In a pump motor the front bearing fixes the shaft lengthwise. Water pressure pushes the shaft rearward with 950 N in service and 1,430 N in the pressure test, and the part to be designed must hold the bearing's outer ring against that.

Take the bearing's rear face as zero.

- Bearing: 6206, 62 mm outside. Only its outer ring may be touched; stay outside 50 mm.
- The bearing stands 0.2 mm proud of the housing's hub.
- The housing has two 5.5 mm holes on an 87 mm circle, left and right of the shaft. M5 screws come through them from the front, as the rear can't be reached once the rotor is in. They reach 7.8 mm past zero.
- The housing's recess is 106 mm across.
- A shaft-earthing ring, 67.6 mm outside and 36.1 inside, is bonded on behind, concentric with the shaft, and needs a flat metal face.
- Quantity: 3,000 a year.

Screws that arrive from the front need threads in this part, so it is a plate thick enough to tap: 6.35 mm of S235, 1.3 times the M5 diameter. In the test each screw carries 1,430 / 2 = 715 N, which is little for M5.

The shape is a flat ring with two ears, and laser cutting gives it without a tool. The bore is 54 mm, so the plate covers the outer 4 mm of the bearing and stays clear of its shield. The ring is 74 mm across, which backs the earthing ring out to its 67.6 mm rim. The ears are 15 mm wide and reach 102 mm, inside the 106 mm recess. Fillets of 6 mm join them to the ring.

As the bearing stands 0.2 mm proud, the plate meets it before it meets the hub. The screws therefore need only light tightening to nip it.

CAD program (OpenSCAD, mm):

```openscad
// Bearing clamp. Presses the 6206's outer ring into the drive shield.

$fn = 192;

M5 = [5, 0.8];
CLAMP_D = 74;
CLAMP_T = 6.35;
CLAMP_PCD = 87;
CLAMP_ANGLES = [90, 270];
RING_LAND_D = 54;

LUG_W = 15;
LUG_FILLET = 6;
eps = 0.01;

// Places on a bolt circle round the shaft, looking along it.
module on_circle(pcd, angles) {
    for (a = angles)
        rotate(a) translate([pcd / 2, 0]) children();
}

module clamp_blank() {
    difference() {
        // fillets where the lugs meet the ring
        offset(r = -LUG_FILLET) offset(delta = LUG_FILLET) {
            circle(d = CLAMP_D);
            hull() on_circle(CLAMP_PCD, CLAMP_ANGLES) circle(d = LUG_W);
        }
        circle(d = RING_LAND_D);
    }
}

module clamp() {
    // the shaft runs along x; the clamp lies behind x = 0
    rotate([0, -90, 0])
        difference() {
            linear_extrude(CLAMP_T) clamp_blank();
            on_circle(CLAMP_PCD, CLAMP_ANGLES)
                translate([0, 0, -eps])
                    cylinder(d = M5[0], h = CLAMP_T + 2 * eps);
        }
}

clamp();
```
